We need the piece that joins a strut to a folding arm, three a year. The arm is a 12.7 mm plastic rod, and the strut pulls it up.

Datum: the rod's axis, at the middle of the piece.
- The strut's pin is 12.65 mm across, lies crosswise, and is 27.5 mm above the rod's axis.
- The strut ends in a fork 24 mm wide with a 12 mm gap, open to 24 mm from the pin. Its back sweeps 14.5 mm round the pin. It turns from 43° to 143° from the rod's inward direction.
- The rod has a 4.2 mm pocket underneath, with its floor 3.85 mm below the axis, for an M4 screw. That is what must stop the piece sliding and turning.

The usual pull is 2 N; a blocked arm raises it to about 50 N. Along the rod there is room for 30 mm.

Fifty newtons is little, so acrylic milled from block is enough, and it takes an M4 thread.

The lower part is a block 22 mm long and 19 mm wide round the rod, bored 12.9 mm to slide on. Its top is 11 mm above the axis, 16.5 mm below the pin, so the fork's 14.5 mm sweep clears it.

A lug 11.6 mm wide rises from it into the fork's gap. It ends 10.5 mm above the pin, and its far corners are 15.2 mm from the pin, inside the fork's 24 mm. The pin hole is 12.8 mm, a running fit, with 4.6 mm of wall on each side: 50 / (2 × 4.6 × 11.6) = 0.5 MPa.

Below the axis the block is 16 mm deep. That gives the M4 thread 9.5 mm of length and hides a 12 mm set screw standing in the rod's pocket.

The model, in CadQuery:

```python
"""Strut clamp."""

import cadquery as cq

LEAD_IN = 0.5  # chamfer at the mouths of the rod's bore and the pin hole
LUG_W = 11.6
LUG_EYE = 12.8
ROD_HOLE = 12.9
CLAMP_L = 22
BLOCK_W = 19
CLAMP_BELOW = 16
CLAMP_ABOVE = 11
CLAMP_PIN_Z = 27.5
CLAMP_TOP = 38
UP = (True, True, False)

lug = cq.Workplane("XY").box(CLAMP_L, LUG_W, CLAMP_TOP, centered=UP)

clamp = (
    cq.Workplane("XY", origin=(0, 0, -CLAMP_BELOW))
    .box(CLAMP_L, BLOCK_W, CLAMP_BELOW + CLAMP_ABOVE, centered=UP)
    .union(lug)
    .copyWorkplane(cq.Workplane("YZ", origin=(CLAMP_L / 2, 0, 0)))
    .hole(ROD_HOLE)
    .copyWorkplane(cq.Workplane("XZ", origin=(0, -LUG_W / 2, CLAMP_PIN_Z)))
    .hole(LUG_EYE)
    .edges("%CIRCLE")
    .chamfer(LEAD_IN)
    .copyWorkplane(cq.Workplane("XY"))
    .hole(4, CLAMP_BELOW)
)

result = clamp
```
